The lid of a notebook computer is held at any angle by friction, and this is the part that rubs. It has to turn with a 4 mm shaft that has two flats 3.2 mm apart, and press on a fixed steel plate, 2 mm thick with a 4.1 mm hole. One sits on each side of the plate in both hinges, so 800,000 a year.

A stack of springs clamps them with 480 N through parts 8 mm across. The faces are greased, with a friction of about 0.12, and each should give some 0.19 N m. The hinge's cover leaves a space 9.4 mm across.

The torque comes from the radius at which the faces rub. At 8.5 mm outside, against a plate with a 4.1 mm hole, that is 3.3 mm on average: 0.12 x 480 N x 3.3 mm = 0.19 N m. The pressure is 480 N over 43 mm², or 11 MPa. The rim covers the whole of the 8 mm parts that clamp it, and clears the cover.

The hole is 3.3 x 4.2 mm, so the shaft's flats turn the washer. They are 2.4 mm wide, and their edges push with about 190 N mm / 2.4 mm = 80 N. On a thickness of 1 mm that calls for hard metal, so it is spring steel.

Washers are blanked and then tumbled, because a burr would cut into the plate. Nickel plating protects them from rust. They are baked after it, since hydrogen from the plating bath can make hard steel brittle.

CAD program (CadQuery, mm):

```python
"""Friction washer."""

import cadquery as cq

WASHER = 1
SHAFT_D = 4
WASHER_D = 8.5
ACROSS_FLATS = 3.2
WASHER_HOLE = ACROSS_FLATS + 0.1, SHAFT_D + 0.2

hole = cq.Workplane("XY").rect(*WASHER_HOLE).extrude(WASHER).edges("|Z").fillet(0.8)
washer = cq.Workplane("XY").circle(WASHER_D / 2).extrude(WASHER).cut(hole)

result = washer
```
